On the end of an 8 mm spindle a pulley and a thin slotted disc are stacked against a shoulder. An M4 x 12 button-head screw in the spindle's end has to clamp that stack, and you are to design what goes between its head and the disc.

Datum is the disc's outer face. The spindle comes through the disc and ends 0.8 mm beyond it, but the stack's length may vary by 0.5 mm either way. The spindle's thread is 10 mm deep. The screw's pull can reach 2 kN. The disc is 1 mm stainless sheet and must run flat, since a light sensor reads its slots. Two per machine make 300 a year.

If a flat washer were used, it would land on the spindle's end and leave the disc loose. So this is a small cup that reaches over the end and presses only on the disc.

The recess is 8.2 mm across and 2 mm deep. With the spindle standing out 0.8 mm, 1.2 mm is left, more than twice what the stack can vary. The outside is 14 mm, which gives a ring of about 88 mm² on the disc; 2 kN makes 23 MPa, easy for 6061 aluminium, and the ring holds the disc flat all round.

At 5 mm overall, 3 mm of metal lies above the recess's edge to carry the screw's head. The screw then enters the spindle by 7.8 mm, short of the thread's end. It is turned and drilled from bar, then faced to length, with a 4.5 mm hole for the screw and light chamfers.

The part in CadQuery (millimetres):

```python
"""Spindle cap. Bears on the code disc; its recess clears the spindle's end by more than the stack can vary."""

import cadquery as cq

CLEARANCE = {3: 3.4, 4: 4.5, 5: 5.5, 6: 6.6}
DISC_PAST = 0.8
END_CAP_L = 5


def turned(profile):
    """Corners given as (diameter, z), revolved about Z."""
    return (
        cq.Workplane("XZ")
        .polyline([(d / 2, z) for d, z in profile])
        .close()
        .revolve(360, (0, 0), (0, 1))
    )


recess = DISC_PAST + 1.2
cap = turned([(8.2, 0), (13.4, 0), (14, 0.3), (14, END_CAP_L - 0.3), (13.4, END_CAP_L), (CLEARANCE[4], END_CAP_L), (CLEARANCE[4], recess + 0.67), (8.2, recess)])

result = cap
```
